- Joins shaft, magnet ring and propeller in a small outrunner motor that turns at up to 54,000 rpm.
- Datum: the motor's mounting face, z towards the propeller, mm.
- Shaft: seat of 2.024 diameter, with a collar whose upper face is at z 8.4.
- Steel ring: bore 16.4, outside 18, end face at z 9.2. It must be held without adhesive.
- Twelve magnets, 3.1 wide and 1 thick, are bonded in the ring. Their upper ends belong at z 7.85, evenly spaced.
- Coils inside reach z 8.85, from 4.25 radius outward.
- Propeller: hub of 9.6 diameter on a face at z 10.8, two M2 screws 5 apart. They enter 2.4 deep.
- Carries 0.03 N m and 4 N of thrust towards the base. The coils need cooling air.
- Yearly need: 20,000.

Runout is the enemy at this speed, so propeller face, bore and spigot are turned in one chucking. The material is 6061-T6, for low mass and good threads.

The spigot is 16.45 mm, a press fit of nominally 0.05 mm in the ring. Aluminium grows more than steel as the motor warms, so the fit tightens. The spigot's end is milled to a comb of twelve slots 3.14 mm wide, which space the magnets and stop them at z 7.85. No jig is needed.

The roof is at z 9.3, 0.45 mm clear of the coils, and the web above it is 1 mm thick. Four curved windows let air through. The hub is 7.8 mm across, inside the coils, and reaches down to the shaft's collar, which takes the thrust. It also gives the two M2 threads their full 2.4 mm. They carry the torque straight to the propeller, at 0.03/0.005 = 6 N each.

The model, in build123d:

```python
"""Bell. Its spigot is pressed into the flux ring; the comb at the spigot's end spaces the magnets and stops them."""

import math
from build123d import *

M2 = 2
LEAD_IN = 0.2
BEARING_BORE = 2
STATOR_Z = 3.8
SHEET_T = 0.2
SHEETS = 20
SHEET_PITCH = SHEET_T + 0.005
TUBE_TOP = STATOR_Z + SHEETS * SHEET_PITCH
MAGNETS = 12
MAGNET_W = 3.1
MAGNET_Z = 3.85
MAGNET_L = 4
BELL_D = 18
RING_BORE = 16.4
RING_TOP = 9.2
BELL_RIM, BELL_WEB, BELL_TOP = 9.6, 10.3, 10.8
BELL_CROWN = [(BELL_D, BELL_RIM), (16, BELL_WEB), (9.4, BELL_WEB), (8.4, BELL_TOP)]
SPIGOT_BORE, SPIGOT_Z, RING_PRESS, BELL_ROOF, BELL_HUB_D = 14.6, 7.15, 0.05, 9.3, 7.8
COLLAR_T = 0.5
BELL_HUB_Z, COMB_Z = TUBE_TOP + COLLAR_T, MAGNET_Z + MAGNET_L
BELL_WINDOWS, WINDOW_R, WINDOW_W, WINDOW_ARC = 4, 5.6, 2.5, 36
BOND_GAP = 0.02
PROP_SCREW_PITCH = 5


def both(points):
    """Each point and its twin at -x."""
    return [(s * x, *rest) for x, *rest in points for s in (1, -1)]


def rounded(corners):
    """A face through corners (x, y, radius)."""
    arcs = []
    for a, b, c in zip(corners[-1:] + corners[:-1], corners, corners[1:] + corners[:1]):
        p, r = Vector(b[:2]), b[2] if len(b) > 2 else 0
        u, v = (Vector(a[:2]) - p).normalized(), (Vector(c[:2]) - p).normalized()
        half = math.acos(u.dot(v)) / 2
        arcs.append((p + u * (r / math.tan(half)), p + (u + v).normalized() * (r / math.sin(half) - r), p + v * (r / math.tan(half))))
    edges = []
    for arc, after in zip(arcs, arcs[1:] + arcs[:1]):
        if (arc[0] - arc[2]).length > 1e-6:
            edges.append(Edge.make_three_point_arc(*arc))
        if (after[0] - arc[2]).length > 1e-6:
            edges.append(Edge.make_line(arc[2], after[0]))
    face = Face(Wire(edges))
    return face if face.normal_at().Z > 0 else -face


def turned(profile):
    """A body of revolution about z through (diameter, z)."""
    with BuildPart() as body:
        with BuildSketch(Plane.XZ):
            add(rounded([(d / 2, z, *r) for d, z, *r in profile]))
        revolve(axis=Axis.Z)
    return body.part


bore, spigot = BEARING_BORE, RING_BORE + RING_PRESS
with BuildPart() as bell:
    add(turned([(bore, BELL_HUB_Z + LEAD_IN), (bore + 2 * LEAD_IN, BELL_HUB_Z), (BELL_HUB_D, BELL_HUB_Z), (BELL_HUB_D, BELL_ROOF), (SPIGOT_BORE, BELL_ROOF),
                (SPIGOT_BORE, SPIGOT_Z), (spigot - 2 * LEAD_IN, SPIGOT_Z), (spigot, SPIGOT_Z + LEAD_IN), (spigot, RING_TOP), (BELL_D, RING_TOP), *BELL_CROWN, (bore, BELL_TOP)]))
    with BuildSketch(Plane.XY.offset(COMB_Z)):
        with PolarLocations(RING_BORE / 2, MAGNETS):
            Rectangle(3, MAGNET_W + 2 * BOND_GAP)
    extrude(amount=SPIGOT_Z - COMB_Z, mode=Mode.SUBTRACT)
    with BuildSketch():
        for k in range(BELL_WINDOWS):
            SlotArc(Edge.make_circle(WINDOW_R, start_angle=-WINDOW_ARC / 2, end_angle=WINDOW_ARC / 2).rotate(Axis.Z, (k + 0.5) * 360 / BELL_WINDOWS), WINDOW_W)
    extrude(amount=BELL_TOP, mode=Mode.SUBTRACT)
    with Locations(both([(PROP_SCREW_PITCH / 2, 0, BELL_TOP)])):
        Hole(M2 / 2)

result = bell.part
```
